This is the main plate of a balancing robot, 20 a year. Datum: the middle of its underside, x forward, y along the axle, which lies 18 mm below.

Below it hangs the motor housing, on M3 screws at (±25, ±20); its flanges lie against the plate out to x = ±30. The motors reach 60 °C. Their plugs, up to 16 mm wide, rise to z = 8 within 11 mm of the mid-plane, and warm air must escape there.

Above stand four pillars with M3 threads at (±31.5, ±24.5), and a 50 × 74 mm circuit board with holes at (±21, ±33). The board needs 5.5 mm of free space below for leads. A landing stop hangs from M3 screws at (38, ±10) and passes on about 50 N.

The 63 mm tyres have their inner faces at y = ±41. In a backward fall the plate's rear edge must meet the floor before 70 degrees of lean.

The warm motors call for ASA, and the many fixings for a printed plate, laid flat with its posts up.

The outline is an 89 mm circle cut to 74 mm across, which leaves 4 mm to each tyre. Its rear rim, 44.5 mm from the middle, lands at about 63 degrees. The plate is 7 mm thick.

A 22 × 54 mm window passes the motor plugs and their warm air. Four posts, 8.4 mm across and 6 mm high, carry the board and hold brass inserts for its screws. They are part of the plate, so no loose spacers are needed, and a 1.2 mm blend at the foot eases the corner.

The pillar screws are countersunk from below, because the housing's flanges cover part of their heads. The housing's nuts sit flush in hexagon pockets 5.7 mm across flats, which keep them from turning under the board's edge.

The model, in CadQuery:

```python
"""Lower deck."""

import math

import cadquery as cq


def corners(x, y):
    """Front left, front right, rear left, rear right."""
    return [(x, y), (x, -y), (-x, y), (-x, -y)]


M3_CLEAR = 3.4
SUNK_D = 6.72
NUT_AF = 5.5
NUT_H = 2.4
NUT_TRAP = NUT_AF + 0.2  # a push fit that keeps a hexagon from turning
INSERT_D, INSERT_L = 4, 5  # brass heat-set inserts
LEAD_IN = 0.4
BOLTS = corners(25, 20)
DECK_D, DECK_T, DECK_EDGE, BED_CHAMFER = 89, 7, 1, 0.5
LOWER_W, LOWER_CORNER = 74, 12
PILLAR_X, PILLAR_Y = 31.5, 24.5
PILLARS = corners(PILLAR_X, PILLAR_Y)
POST_D, POST_H, POST_BLEND = 8.4, 6, 1.2
POSTS = corners(21, 33)
OPENING_X, OPENING, OPENING_R = 35, 12, 3
VENT_AT, VENT_D = (19.5, 6.5), 10
WINDOW = (22, 54, 4)  # over both motors, for their plugs and their warm air
BRACKET_X, BRACKET_Y = 38, 10  # holes for the landing stop


def rounded(width, height, radius):
    """A rectangle with round corners."""
    return cq.Sketch().rect(width, height).vertices().fillet(radius)


def outline(height):
    """The deck's outline with its openings, as a plain plate."""
    return (
        cq.Workplane("XY")
        .circle(DECK_D / 2)
        .extrude(height)
        .intersect(cq.Workplane("XY").rect(2 * DECK_D, LOWER_W).extrude(height))
        .edges("|Z")
        .edges(">Y or <Y")
        .fillet(LOWER_CORNER)
        .pushPoints([(OPENING_X, 0), (-OPENING_X, 0)])
        .placeSketch(rounded(OPENING, OPENING, OPENING_R))
        .cutBlind(height)
        .pushPoints([VENT_AT])
        .circle(VENT_D / 2)
        .cutBlind(height)
        .pushPoints([(0, 0)])
        .placeSketch(rounded(*WINDOW))
        .cutBlind(height)
    )


r = POST_D / 2
post = (
    cq.Workplane("XZ")
    .moveTo(0, DECK_T + POST_H)
    .lineTo(r, DECK_T + POST_H)
    .lineTo(r, DECK_T + POST_BLEND)
    .tangentArcPoint((POST_BLEND, -POST_BLEND))
    .lineTo(r + POST_BLEND, DECK_T / 2)
    .lineTo(0, DECK_T / 2)
    .close()
    .revolve(360, (0, 0, 0), (0, 1, 0))
)
posts = cq.Workplane("XY").pushPoints(POSTS).eachpoint(lambda loc: post.val().moved(loc))

deck = outline(DECK_T).faces(">Z").edges().fillet(DECK_EDGE)
deck = deck.newObject(deck.faces("<Z").val().outerWire().Edges()).chamfer(BED_CHAMFER)
deck = deck.union(posts).intersect(outline(DECK_T + POST_H))

deck = (
    deck.copyWorkplane(cq.Workplane("XY", origin=(0, 0, DECK_T + POST_H)))
    .pushPoints(POSTS)
    .cskHole(INSERT_D, INSERT_D + 2 * LEAD_IN, 90, INSERT_L + 1)
    .copyWorkplane(cq.Workplane("XY", origin=(0, 0, DECK_T)))
    .pushPoints(BOLTS + corners(BRACKET_X, BRACKET_Y)[:2])
    .hole(M3_CLEAR)
)

# the housing's nuts lie flush in hexagon pockets
nut = (
    cq.Workplane(cq.Plane((0, 0, DECK_T - NUT_H), (0, 1, 0), (0, 0, 1)))
    .polygon(6, NUT_TRAP / math.cos(math.pi / 6))
    .extrude(NUT_H)
)
deck = deck.cut(
    cq.Workplane("XY").pushPoints(BOLTS).eachpoint(lambda loc: nut.val().moved(loc))
)

deck = (
    deck.copyWorkplane(cq.Workplane(cq.Plane((0, 0, 0), (1, 0, 0), (0, 0, -1))))
    .pushPoints(PILLARS)
    .cskHole(M3_CLEAR, SUNK_D, 90, DECK_T)
)

result = deck
```
